This is the outer iron of a permanent-magnet holding brake: it leads flux from a ring magnet round the coil to the armature and takes its part of 22 Nm at a dry friction face. Starting from the magnet's rear face, a centring ring 71.85 mm across reaches back 4.5 mm, four M4 screws arrive on an 84 mm circle at 22.5 degrees and every 90 after, and the armature, 99 mm across, closes at 25.5 mm. The coil, 88.6 mm outside and 20 mm long, goes in from the armature's side, and its 6 mm square arm leaves outward at 120.4 degrees, between 13.5 and 19.5 mm; 5,000 brakes a year are planned.

A cup shape closes the magnetic path: a floor on the magnet and a wall round the coil. Soft S235 conducts the flux well. The yoke is turned from tube, and only the friction face is case-hardened and ground.

The floor is 4.5 mm thick, with a 72 mm hole for the centring ring and four M4 threads right through it. The coil rests on it and ends 1 mm below the friction face, so the armature never touches it.

The wall runs from 89 to 99 mm, the armature's own diameter. Less its bevels, that gives about 1,240 mm² of pole face.

Since the coil comes in from the open end, its arm needs a way down the wall. One slot, 6.4 mm wide and 12.2 mm deep, leaves 0.2 mm round the arm and costs only 2% of the face.

The model, in build123d:

```python
"""Brake yoke."""

import math
from build123d import *

RING_AT = 75
LEAD_WAY = (-37, 63)
RETAINER_CIRCLE = 84
BRAKE_D, BRAKE_AT, POLE_AT = 99, 33, 67
POLE_FLANGE = 7
BRAKE_MAGNET_T, CENTRING_D, YOKE_FLOOR, YOKE_BORE = 1.5, 72, 4.5, 89
COIL_ARM, COIL_ARM_PLAY = 6, 0.2  # the square arm of the coil's former, which carries the plug
BRAKE_SOCKET_L = 10
BRAKE_PLUG_L = 4
YOKE_AT = BRAKE_AT + POLE_FLANGE + BRAKE_MAGNET_T
COIL_ARM_AT = RING_AT - BRAKE_SOCKET_L - BRAKE_PLUG_L - COIL_ARM


def polar(r, degrees):
    return r * math.cos(math.radians(degrees)), r * math.sin(math.radians(degrees))


def around(diameter, count, start=0):
    return [polar(diameter / 2, start + 360 * k / count) for k in range(count)]


def at(points, z=0):
    return [(x, y, z) for x, y in points]


YOKE_SCREWS = around(RETAINER_CIRCLE, 4, 22.5)
COIL_EXIT = math.degrees(math.atan2(LEAD_WAY[1], LEAD_WAY[0]))


def profile(*points):
    """A half section of (diameter, z) points, to revolve about z; a third number rounds that corner."""
    with BuildSketch(Plane.XZ) as half:
        with BuildLine():
            Polyline(*[(d / 2, z) for d, z, *_ in points], close=True)
        make_face()
        for d, z, radius in [p for p in points if len(p) == 3]:
            fillet(half.vertices().sort_by_distance((d / 2, z, 0))[0], radius)
    return half.sketch


YOKE_L = POLE_AT - YOKE_AT
YOKE_SLOT = COIL_ARM + 2 * COIL_ARM_PLAY
YOKE_SLOT_L = POLE_AT - COIL_ARM_AT + COIL_ARM_PLAY

with BuildPart() as yoke:
    revolve(profile((CENTRING_D + 1, 0), (BRAKE_D - 1, 0), (BRAKE_D, 0.5), (BRAKE_D, YOKE_L - 0.4), (BRAKE_D - 0.8, YOKE_L), (YOKE_BORE + 0.8, YOKE_L), (YOKE_BORE, YOKE_L - 0.4),
                    (YOKE_BORE, YOKE_FLOOR), (CENTRING_D, YOKE_FLOOR), (CENTRING_D, 0.5)), Axis.Z)
    with Locations(*at(YOKE_SCREWS, YOKE_FLOOR)):
        Hole(4 / 2, YOKE_FLOOR)  # M4
    # The coil's arm comes down this slot as the coil goes in
    with Locations(Location((0, 0, YOKE_L), (0, 0, COIL_EXIT))):
        Box(BRAKE_D, YOKE_SLOT, YOKE_SLOT_L, align=(Align.MIN, Align.CENTER, Align.MAX), mode=Mode.SUBTRACT)

result = yoke.part
```
